Design the wall that closes the far end of a rail cart's hull and surrounds its gearmotor. Measure forwards from the ends of the two side plates, and heights from the floor.

The side plates are 3 mm thick, 400 over their outer faces, with lower edges at 98. Right behind their ends a cross tube runs through to both sides, 0 to 40 forwards and 124 to 144 high. Arms 10 thick and 36 wide lie under it and also pass outwards.

The gearmotor reaches 173 forwards at 32 either side of centre, and is 232 high. It stands on a 5 mm floor plate, 102 to 107 high, which this wall must hold against a chain pull of up to 790 N. A lid closes the top, below 250.

A sprung bumper bar comes back to 200 forwards and must find its last stop here. The cart is washed daily. 150 a year.

A half round answers the bumper, the side plates and the motor in one piece. With an outside radius of 200 it runs on flush from both side plates, and its crown stands exactly where the bumper bar must stop. The gearbox's far corner lies at a radius of 176, so 21 remains to the inner face at 197.

It is 3 mm S235 like the side plates, laser-cut flat and rolled, with no tooling. It stands from 98 to 238, which clears the motor by 6. The floor plate is welded inside the curve, which stiffens both.

The cross tube and its arms pass through a notch at each end, 113 to 144 high and 12.5° long, or about 43 forwards. That leaves a 15 strip below and 94 above to weld to the side plates. The cut edges are broken by 0.3, and the wall is powder coated with the frame.

The part in CadQuery (millimetres):

```python
"""Nose. A rolled half round; its ends are notched round the far sill and its arms."""

import cadquery as cq

SHEET = 3
EDGE_BREAK = 0.3  # on the cut edges of panel, sides, nose, beam, covers and bumper bar, which are too large to tumble and are brushed
HULL_X = 200
WALL_X = HULL_X - SHEET
BELLY_Z = 98
NOSE_TOP = 238
SILL_H = 20
SILL_Z = 108
ARM_T = 10
ARM_RISE = 16
CASTOR_Z, FAR_SILL_Z = SILL_Z - ARM_T + ARM_RISE, SILL_Z + ARM_RISE  # undersides of the arms and of the cross tube, which is called the far sill here
NOSE_NOTCH = 12.5  # degrees, round the far sill and its arms


def half_section(*corners):
    """Half the section of a round piece, as (radius, height) corners."""
    return cq.Workplane("XZ").polyline(corners).close()


NOSE_NOTCH_Z = (CASTOR_Z - 1, FAR_SILL_Z + SILL_H)

nose = half_section(
    (WALL_X, BELLY_Z), (HULL_X, BELLY_Z), (HULL_X, NOSE_TOP), (WALL_X, NOSE_TOP)
).revolve(180, (0, 0, 0), (0, 1, 0))

low, high = NOSE_NOTCH_Z
notch = half_section(
    (WALL_X - 1, low), (HULL_X + 1, low), (HULL_X + 1, high), (WALL_X - 1, high)
).revolve(NOSE_NOTCH, (0, 0, 0), (0, 1, 0))
for start in (0, 180 - NOSE_NOTCH):
    nose = nose.cut(notch.rotate((0, 0, 0), (0, 0, 1), start))

# Breaks outline and cut-outs on both faces of the sheet
nose = nose.faces("%CYLINDER").edges().chamfer(EDGE_BREAK)

result = nose
```
